A charger must know the temperature of two lithium cells lying side by side above a circuit board. The cells are 10.3 mm in diameter (others of their size measure up to 10.5 mm), with axes 12 mm apart and 7.9 mm above the board. The sensor has to touch both of them from below. Its two 0.8 mm holes, 2 mm apart, lie on the line midway between the cells, in a board 1.6 mm thick; take the middle between the holes as datum. The cell holder leaves a window along that line, from 5.1 mm on one side of the datum to 1.7 mm on the other, 3.1 mm wide and open from the board to 7.5 mm above it. Cells are changed now and then, so contact must come back by itself. 4,000 a year.

One bead can touch both cells if it sits in the valley under them. The gap between the cells is 1.7 mm, so a 2.4 mm bead can't slip through. It meets both when its centre is 5.8 mm above the board.

The bead is epoxy, dipped over the sensing element and its two tinned leads. The leads also carry the bead. Each rises from its hole and then turns level toward the bead, one above the other, and the bead sits 3.4 mm to the side of the datum. That level arm lets it give way when a cell is pressed in, and a block of soft silicone sponge under the bead brings it back.

The leads alone can't be the spring. At 0.45 mm thick, tinned copper that yields at 200 MPa lets the shorter lead spring back only 2 × 200 / (120,000 × 0.45) × (2.4² / 3 + 2.4 × 5.4) = 0.11 mm. A 10.5 mm cell on each side presses the bead 0.19 mm down, so the next 10.3 mm cells would miss it by 0.08 mm. Leads of 0.25 mm bend more easily and spring back 2 × 200 / (120,000 × 0.25) × (2.4² / 3 + 2.4 × 5.5) = 0.20 mm, which just reaches the cells but leaves no force to press on them. So the bead has these thin leads, and the sponge gives the force. It is 2.5 x 2.5 mm and 6 mm high when free, stuck to the board, with 0.3 mm to spare on each side in the window. The bead's underside is 4.6 mm above the board, so the sponge stays squeezed by 1.4 mm and pushes the bead up against whichever cells are fitted. With the cells out, the top of the window stops the bead after 0.5 mm.

The bead's far side is 4.6 mm from the datum and the sponge's 4.65 mm, inside the window's 5.1 mm. The leads run 0.45 mm apart, so that they don't touch when the bead moves. They are loose in the 0.8 mm holes until solder fills these, and reach 1.3 mm through the board for soldering. The bead is held down at its height meanwhile, as the free sponge would lift it by 1.4 mm and draw the leads back into the board.

CAD program (OpenSCAD, mm):

```openscad
// Thermistor. A bead on two bent leads, with a sponge under it that presses it up against both cells.

$fn = 96;

TYRE_D = 43;
AXLE_Z = TYRE_D / 2;
MOTOR_H = 10;
BOARD_TOP = AXLE_Z - MOTOR_H / 2;
CELL_D = 10.3;
CELL_Z = 24.4;
CELL_Y = [43, 55];
HOLDER_Y = (CELL_Y[0] + CELL_Y[1]) / 2;
NTC_D = 2.4;
NTC_REACH = 3.4;
LEAD = 0.25;
LEAD_GAP = 0.45;  // between the level arms
SPONGE = [2.5, 2.5, 5.2];  // drawn squeezed, round the bead's underside; 6 high when free
TAIL_L = 2.9;

NTC_PINS = [-1, 1];

z = CELL_Z - BOARD_TOP - sqrt(pow((CELL_D + NTC_D) / 2, 2) - pow(CELL_Y[1] - HOLDER_Y, 2));

module lead(x, top) {
    translate([x - LEAD / 2, -LEAD / 2, -TAIL_L])
        cube([LEAD, LEAD, top + TAIL_L]);
    translate([-NTC_REACH, -LEAD / 2, top - LEAD])
        cube([x + NTC_REACH, LEAD, LEAD]);
}

module thermistor() {
    union() {
        translate([-NTC_REACH, 0, z])
            sphere(d = NTC_D);
        translate([-NTC_REACH - SPONGE[0] / 2, -SPONGE[1] / 2, 0])
            cube(SPONGE);
        lead(NTC_PINS[0], z - LEAD_GAP / 2);
        lead(NTC_PINS[1], z + LEAD_GAP / 2 + LEAD);
    }
}

thermistor();
```
